A drone carries its cargo in a boat-shaped container under the belly, and this is the front shell. Stations run aft from the drone's nose, heights down from the container's rim, which is 312 mm above the ground until the standing aircraft sags by 15 mm; keep 50 mm clear below before that sag, as the container has 5 mm skids and must drop 26 mm to come free. The shell joins the middle one at 805 mm, on a shared frame 12 mm thick, where the section is 458 mm wide and 254 mm deep. An end wall 6 mm thick stands at 339 mm. From there aft, a ledge 20 mm wide and 5 mm thick is bonded along the inside of each flank, its top 33 mm down, and keeps the rim straight under the cargo's weight. On each flank a lock plunger with a 20 mm collar passes through at 320 mm, 64 mm down. Someone lifts this end with a gloved hand from below, just ahead of the end wall, through at least 100 x 40 mm. On a 3 g landing the shared frame brings up to 490 N. Rain and rough handling; 60 a year.

The shell has to be smooth, light and hard to crack, so it is vacuum-formed from polycarbonate, with a wall of 1.6 mm, and painted. The flanks lean in by about 15 mm over the full depth, which lets it leave the mould.

It starts at 52 mm and swells to the section of the middle shell. It stops 0.6 mm short of the joint, so 5.4 mm of it lies on the shared frame. At 254 mm deep it keeps 58 mm above the ground, and 43 mm once the aircraft has sagged; skids and drop take 31 mm of that.

The hand opening, 44 x 120 mm, is routed in the bottom just ahead of the end wall, where a cup over it, bonded to shell and wall, passes the lift to both. Each flank has a 24 mm hole for its plunger, with 2 mm to spare all round. The 490 N runs forward through two flanks as shear, at under 1 MPa.

CAD program (build123d, mm):

```python
"""Container bow."""

import math
from functools import cache
from build123d import *

SPAN = 6540
BOND = 0.15  # bond line between a skin and what carries it
RIM = 0.09  # the shell sits this far under its nominal rim, so its plunger holes are cut this much higher
PLY = 6
SEAM = 1.2  # gap between two covers
BOX_Z, BOX_WALL = 312, 1.6
BOX_ROWS = ((52, 30, 8, 2.2), (66, 76, 40, 2.3), (110, 132, 104, 2.6), (200, 174, 178, 3.3), (330, 206, 223, 4.2), (520, 221, 248, 4.7), (805, 229, 254, 5),
            (1050, 229, 254, 5), (1295, 226, 254, 5), (1600, 218, 250, 4.7), (1810, 205, 234, 4.2), (1925, 176, 198, 3.3), (1985, 128, 124, 2.6), (2012, 72, 42, 2.3), (2022, 30, 8, 2.2))
BOX_SEAMS = (805, 1295)
GRIP = (44, 120)
GRIP_WALL = 3
LATCH_X, LATCH_Z = (320, 1800), 248
PLUNGER_HOLE = 24
HANGER_W = 30
BOX_WALLS_X = (LATCH_X[0] + (HANGER_W + PLY) / 2 + 1, LATCH_X[1] - (HANGER_W + PLY) / 2 - 1)  # middles of the two end walls; they clear by 1 the hangers, bars 30 wide that come down from the drone and take the plungers' pins
BOX_NOTCH = (1880, 1960, 16, 54)
SKIRT = 8
SIDES = (-1, 1)


def sin(degrees):
    return math.sin(math.radians(degrees))


def cos(degrees):
    return math.cos(math.radians(degrees))


def curve(points):
    return Edge.make_spline(points, parameters=list(range(len(points))))


def eased(rows):
    """The rows, and one more between each two, on curves that never overshoot them."""
    steps = [math.dist(a[:3], b[:3]) for a, b in zip(rows, rows[1:])]
    rates = [[(v - u) / h for u, v in zip(a, b)] for a, b, h in zip(rows, rows[1:], steps)]
    slopes = [rates[0], *([2 * p * q / (p + q) if p * q > 0 else 0 for p, q in zip(a, b)] for a, b in zip(rates, rates[1:])), rates[-1]]
    out = []
    for k, h in enumerate(steps):
        out += [rows[k], [(a + b) / 2 + h * (p - q) / 8 for a, b, p, q in zip(rows[k], rows[k + 1], slopes[k], slopes[k + 1])]]
    return [*out, rows[-1]]


def arch(x, half, high, n, side):
    """Half a section from rim to rim. Its sides lean in, for draft."""
    lean, points = min(0.06 * high, 0.3 * half), []
    for angle in range(0, 181, 9):
        r = (abs(cos(angle)) ** n + abs(sin(angle)) ** n) ** (-1 / n)
        points.append(Vector(x, (half - lean * r * sin(angle)) * r * cos(angle), side * high * r * sin(angle)))
    return points


def skirted(edge, side):
    """Closes an arch by a skirt that reaches past its rim."""
    a, b = edge @ 0, edge @ 1
    out, down = (b - a).normalized() * SKIRT / 8, Vector(0, 0, -side * SKIRT)
    return Wire([edge, *Wire.make_polygon([b, b + out + down, a - out + down, a], close=False).edges()])


def sunk(grid, depth):
    """A grid of points, moved in along its normals."""
    near = lambda items, k: (items[max(k - 1, 0)], items[min(k + 1, len(items) - 1)])
    return [[point - (near(row, j)[1] - near(row, j)[0]).cross(near(grid, i)[1][j] - near(grid, i)[0][j]).normalized() * depth for j, point in enumerate(row)] for i, row in enumerate(grid)]


@cache
def hull(rows, side, wall=0):
    """Half a body, above or below z = 0. With a wall: the room inside it."""
    grid, past_rim = sunk([arch(*row, side) for row in eased(rows)], side * wall), Vector(0, 0, side * 0.4)
    for i, x in ((0, rows[0][0] + wall), (-1, rows[-1][0] - wall)):
        grid[i] = [Vector(x, p.Y, p.Z) for p in grid[i]]
    body = Solid.make_loft([skirted(curve([row[0] - past_rim, *row[1:-1], row[-1] - past_rim]), side) for row in grid])
    return body if wall else body.split(Plane.XY, Keep.TOP if side > 0 else Keep.BOTTOM)


def stretch(x0, x1):
    """All that lies between two stations."""
    return Solid.make_box(x1 - x0, SPAN, 2000, Plane((x0, -SPAN / 2, -1000)))


def window(x0, x1, y0, y1, radius):
    """A rounded rectangle between these limits."""
    face = Face.make_rect(x1 - x0, y1 - y0, Plane(((x0 + x1) / 2, (y0 + y1) / 2, 0)))
    return face.fillet_2d(radius, face.vertices())


def disc(x, y, diameter):
    return Face(Wire.make_circle(diameter / 2, Plane((x, y, 0))))


def through(faces):
    """Cutters along z."""
    return [Solid.extrude(face.moved(Pos(0, 0, -300)), (0, 0, 600)) for face in faces]


def grip_opening(end, out=0):
    """Plan of the hand hold outside the container's bow wall (0) or stern wall (1)."""
    x = BOX_WALLS_X[end] + SIDES[end] * ((PLY + GRIP[0]) / 2 + GRIP_WALL + BOND)
    return window(x - GRIP[0] / 2 - out, x + GRIP[0] / 2 + out, -GRIP[1] / 2 - out, GRIP[1] / 2 + out, 6 + out)


x0 = 0
x1 = BOX_SEAMS[0]
cuts = [grip_opening(0)]
latch_x = LATCH_X[0]
notches = ()

with BuildPart() as shell:
    add(hull(BOX_ROWS, -1))
    add(hull(BOX_ROWS, -1, BOX_WALL), mode=Mode.SUBTRACT)
    add(stretch(x0 + SEAM / 2, x1 - SEAM / 2), mode=Mode.INTERSECT)
    add(through(cuts), mode=Mode.SUBTRACT)
    if latch_x:
        with BuildSketch(Plane.XZ):
            add(disc(latch_x, LATCH_Z - BOX_Z + RIM, PLUNGER_HOLE))
        extrude(amount=300, both=True, mode=Mode.SUBTRACT)
    for notch in notches:
        extrude(notch, amount=BOX_NOTCH[3], both=True, mode=Mode.SUBTRACT)

result = shell.part
```
